20 a year. A Bowden cable releases the brake at the rear of a drive motor, and its sheath needs something to push against. That is this part.

Axes: x outward from the robot's middle, y rearward from the wheel's axle, z from the ground. The motor is 42 mm in diameter on y 0, z 95, from x 3 to the drive plate's inner face at x 129. The lever's eye is at x 25, y 0, z 67 and is drawn 4 mm outward. The sheath ends in an M5 adjuster, which must lie in line with that pull, its support between x 40 and 50. The plate has 4.5 mm holes at y 49 and 61, z 92, where M4 screws from the inside already pass.

Keep above z 59, and ahead of y 29 where x is under 103: a battery stands there. Allow 50 N of pull. It is damp inside.

The screws are at the gearbox end and the lever is some 100 mm away, so the part has to reach along the motor. I cut it from 3 mm stainless 304 and bend it twice into a Z, which needs no weld.

The foot lies on the plate under the two existing screws. The arm runs at y 23 to 26, 2 mm off the motor and 3 mm from the battery's limit, and slopes down from z 92 to z 67. The end tab turns across the wire's line at x 44 to 47, with an M5 thread for the adjuster, which a nut can lock.

The arm narrows from 16 mm at the foot to 12 mm at the tab, whose lower edge is at z 61. A 50 N pull acts 49 mm from the nearer screw: 2.45 N m on the 11.5 × 3 mm left beside the screw hole is about 140 MPa, which 304 bears. What it gives under load is taken up at the adjuster.

CAD program (build123d, mm):

```python
"""Right sheath stop. Reaches from the two M4 screws in the drive plate along the motor, and holds the sheath's adjuster in line with the brake's lever."""

from build123d import *

CLEAR = {3: 3.4, 4: 4.5, 5: 5.5, 6: 6.6, 8: 9, 10: 11}  # clearance holes, ISO 273
SIDES = (1, -1)
WHEEL_D = 100
AXLE_Z = WHEEL_D / 2
MODULE = 1.5
GEAR_TEETH = 40
PINION_TEETH = 20
MOTOR_RISE = MODULE * (GEAR_TEETH + PINION_TEETH) / 2
DRIVE_X = 129
DRIVE_RIM = 7
BRAKE_EYE = 28
WIRE_Z = AXLE_Z + MOTOR_RISE - BRAKE_EYE
SHEATH_STOP_X, SHEATH_STOP_Y, SHEATH_STOP_T, SHEATH_STOP_W, SHEATH_STOP_FOOT = 44, 23, 3, 12, 16
POST_Y = 55
SPRING_LUG_Z = 75
LUG_SCREW_Z, LUG_SCREW_PITCH = 17, 12


def facing(origin, way, across=(1, 0, 0)):
    return Plane(origin, x_dir=across, z_dir=way).location


def outward(side, x, y, z):
    return facing((side * x, y, z), (side, 0, 0), (0, side, 0))


def bent_section(points, t, r, plane):
    """Sheet of thickness t that lies to the left of the points, bent with the inside radius r at each of them."""
    points = [Vector(p) for p in points]
    ways = [(b - a).normalized() for a, b in zip(points, points[1:])]
    lefts = [Vector(-way.Y, way.X) for way in ways]
    shifts = [lefts[0], *((a + b) / (1 + a.dot(b)) for a, b in zip(lefts, lefts[1:])), lefts[-1]]
    far = [p + shift * t for p, shift in zip(points, shifts)]
    with BuildSketch(plane) as section:
        with BuildLine():
            Polyline(*points, *far[::-1], close=True)
        make_face()
        for near_point, far_point, a, b in zip(points[1:], far[1:], ways, ways[1:]):
            inside, outside = (far_point, near_point) if a.cross(b).Z > 0 else (near_point, far_point)
            fillet(section.vertices().sort_by_distance(inside)[0], r)
            fillet(section.vertices().sort_by_distance(outside)[0], r + t)
    return section.sketch


SPRING_LUG_HOLES = [(POST_Y + way * LUG_SCREW_PITCH / 2, SPRING_LUG_Z + LUG_SCREW_Z - AXLE_Z) for way in SIDES]

t, foot_z = SHEATH_STOP_T, SPRING_LUG_Z + LUG_SCREW_Z
path = [(SHEATH_STOP_X + t, -SHEATH_STOP_FOOT / 2), (SHEATH_STOP_X + t, SHEATH_STOP_Y), (DRIVE_X, SHEATH_STOP_Y), (DRIVE_X, SPRING_LUG_HOLES[0][0] + DRIVE_RIM)]
edge = lambda way: [*[(SHEATH_STOP_X + x, WIRE_Z + way * SHEATH_STOP_W / 2) for x in (-t, 4 * t)], *[(DRIVE_X + x, foot_z + way * SHEATH_STOP_FOOT / 2) for x in (-4 * t, t)]]
with BuildPart() as stop:
    extrude(bent_section(path, t, t, Plane.XY), amount=2 * foot_z, dir=(0, 0, 1))
    with BuildSketch(Plane.XZ):
        Polygon(*edge(-1), *edge(1)[::-1], align=None)
    extrude(amount=2 * POST_Y, both=True, mode=Mode.INTERSECT)
    ends = stop.edges().filter_by(Axis.X).group_by(Axis.Y)
    fillet(ends[0] + ends[-1], t)
    with Locations(outward(1, SHEATH_STOP_X, 0, WIRE_Z)):
        Hole(5 / 2, 2 * t)
    with Locations(*[outward(1, DRIVE_X, y, foot_z) for y, _ in SPRING_LUG_HOLES]):
        Hole(CLEAR[4] / 2, 2 * t)

result = stop.part
```
